The front table of a gait trainer overhangs from the waist frame. This part carries it. Positions are ahead of the hip axis and from the machine's middle.

- Behind: an upright steel skirt, curved outward to 240 mm radius, whose foremost point is 227.8 mm ahead.
- Above: the table's flat underside, held by four M6 screws from above, 252 mm ahead, at 35 and 105 mm each side.
- The table's front edge is 550 mm ahead. People lean there with 100 N. Table and contents add 28 N, about 400 mm ahead.
- The user and therapist look down through the table at the feet, so keep it small.
- Below it must stay clear of the user's knees: no more than 20 mm deep.
- 150 a year.

The load is nearly all leverage: 100 × 322 + 28 × 172 = 37 N m at the skirt. A flat plate welded along the curve carries this over a long seam and needs no ribs in the way of knees.

It is laser-cut from 6.35 mm S235, 250 mm wide, with its rear edge hollowed to the skirt's 240 mm radius. At the root, 250 × 6.35² / 6 = 1,680 mm³ gives 22 MPa.

The thickness comes from the threads. The four M6 holes are tapped straight into the plate, and 6.35 mm is a full screw diameter of thread. The front edge stands 20 mm ahead of the screws, so leaning on the table pulls each with about 100 × 278 / 20 / 4 = 350 N. The front corners are rounded to 12 mm.

The model, in build123d:

```python
"""Tray shelf."""

from math import acos, atan2, cos, hypot, pi, radians, sin, tan
from build123d import *

SHEET = 3.04
STOUT = 6.35
POST_X = 338
SLEEVE_W = 31.75
SIDE_X = POST_X + SLEEVE_W / 2
EDGE_X = SIDE_X + SHEET
CORNER_Y = -33
CORNER_R = 12
BOW_ANGLE = 35
BOW_R = 240
BOW_Y, CORNER_CENTRE = (CORNER_Y - (SIDE_X - x) * tan(radians(BOW_ANGLE)) + r / cos(radians(BOW_ANGLE)) for x, r in ((0, BOW_R), (EDGE_X - CORNER_R, CORNER_R)))
SHELF_X, SHELF_FRONT = 125, -272
TRAY_SCREWS = [(x, -252) for x in (-105, -35, 35, 105)]


def polar(centre, r, angle):
    return centre[0] + r * cos(angle), centre[1] + r * sin(angle)


def normal(a, b):
    """Outward direction of the tangent from disc a to disc b. A disc is (x, y, r); r < 0 is a hollow, 0 a corner."""
    return atan2(b[1] - a[1], b[0] - a[0]) - acos((a[2] - b[2]) / hypot(b[0] - a[0], b[1] - a[1]))


def turn(disc, before, after):
    return (after - before) % (2 * pi) if disc[2] > 0 else -((before - after) % (2 * pi))


def track(discs, inset=0):
    """Tangents and arcs round the discs, anticlockwise, inset toward the left."""
    ways = [normal(a, b) for a, b in zip(discs, discs[1:])]
    edges = []
    for k, (a, b) in enumerate(zip(discs, discs[1:])):
        if k and a[2]:
            swing = turn(a, ways[k - 1], ways[k])
            edges.append(Edge.make_three_point_arc(*(polar(a, a[2] - inset, ways[k - 1] + swing * f) for f in (0, 0.5, 1))))
        edges.append(Edge.make_line(polar(a, a[2] - inset, ways[k]), polar(b, b[2] - inset, ways[k])))
    return edges


def contour(*discs):
    """The face that a belt round the discs encloses."""
    return Face(Wire(track([discs[-1], *discs, discs[0]])[1:]))


def both(half):
    """Discs on the +x side, followed by their mirror images."""
    return [*half, *((-x, y, r) for x, y, r in half[::-1])]


def pierce(d, *centres):
    with Locations(*centres):
        Hole(d / 2)


def bow_y(x, inset=0):
    """Where the straight part of the front skirt lies."""
    return CORNER_Y - (SIDE_X - x) * tan(radians(BOW_ANGLE)) + inset / cos(radians(BOW_ANGLE))


half = [(SHELF_X - 12, SHELF_FRONT + 12, 12), (SHELF_X, bow_y(SHELF_X), 0)]
with BuildPart() as shelf:
    extrude(contour(*half, (0, BOW_Y, -BOW_R), *both(half)[2:]), amount=STOUT)
    pierce(6, *TRAY_SCREWS)  # M6

result = shelf.part
```
